Hands, weed and pool walls have to be kept off a 102 mm propeller on a small underwater robot. Measured from the rear face of the ring that does this, the blades' middle lies 28.5 mm ahead and they reach up to 11 mm either side of it; the shaft ends at 48 mm. The ring is carried by a polycarbonate spider, 8 mm thick, flush with the rear face, whose four shoes, each 28 mm wide, lie on a 114.7 mm circle and are cemented in. When the robot is laid on its side, 160 N may rest on one ring. Four a year, for fresh water and sun.

A knock should spring the ring, not crack it, so I choose polycarbonate, which also cements to the spider. It has to be a UV-stabilised grade, as the plain one turns brittle in the sun. A slice of stock tube, 120 mm outside with a 3 mm wall, needs only facing and boring on the lathe, and four drilled holes.

The 114 mm bore leaves 6 mm round the blade tips. At 56 mm long, the ring covers the blades and stands 8 mm past the shaft's end, so the shaft never meets a wall first.

The ring alone keeps hands and weed off from the side only. With open ends, a finger would meet the blades 16.5 mm inside the front or 17.5 mm inside the rear, between the spokes. So each end takes a grille with 8 mm square holes, behind which ISO 13857 wants 15 mm to the blades. I ask the thruster's designer for both: discs 119 mm across, of 2 mm aluminium sheet, with 2 mm bars and a plain rim, laid on the ring's ends. The propeller mustn't run until both are on.

The rear grille has a 52 mm hole for the thruster's nose, and is tied round the spider's spokes. The front one is held by cable ties through four 4 mm holes in the ring, 6 mm from its front edge. Cut these ties, and the propeller can come out. All the ties are black, UV-stabilised nylon. The ring is cemented with its holes in line with the spider's shoes, which keeps the ties' heads clear of the hull and the ground. The bars cover 1 - (8/10)² = 36 per cent of the grid, which costs some thrust.

At the rear the bore is opened to 115 mm over 8 mm, the spider's thickness. This makes a shoulder that sets its depth and leaves 0.15 mm all round for cement.

For the load I take the worst case, a free ring pinched across its diameter: 0.318 x 160 x 58.5 = 3.0 N m over 48 x 3²/6 = 72 mm³, or 41 MPa, leaving out the 8 mm that is bored thinner. Polycarbonate yields near 60 MPa, and the spider helps. The ring rests midway between two shoes, so the tie holes, 45 degrees round from there, see only 0.035 x 160 x 58.5 = 0.33 N m over 44 x 3²/6 = 66 mm³. That is 5 MPa, or 15 MPa with a threefold peak at their edges. Both rims have a 0.3 mm chamfer for the hand.

The part in CadQuery (millimetres):

```python
"""Guard."""

import cadquery as cq

GUARD_D, GUARD_WALL, GUARD_L, GUARD_EDGE = 120, 3, 56, 0.3
GUARD_SEAT = 115  # bored for the spider
SPIDER_T = 8
TIE_HOLE, TIE_Z = 4, 50  # cable ties hold the front grille

guard = (
    cq.Workplane("XY")
    .circle(GUARD_D / 2)
    .circle(GUARD_D / 2 - GUARD_WALL)
    .extrude(GUARD_L)
    .cut(cq.Workplane("XY").circle(GUARD_SEAT / 2).extrude(SPIDER_T))
    .faces("<Z or >Z")
    .edges()
    .chamfer(GUARD_EDGE)
)

for s in (1, -1):  # in line with the spider's shoes
    tie_plane = cq.Plane(origin=(0, 0, TIE_Z), xDir=(0, 0, 1), normal=(1, s, 0))
    guard = guard.cut(cq.Workplane(tie_plane).circle(TIE_HOLE / 2).extrude(GUARD_D, both=True))

result = guard
```
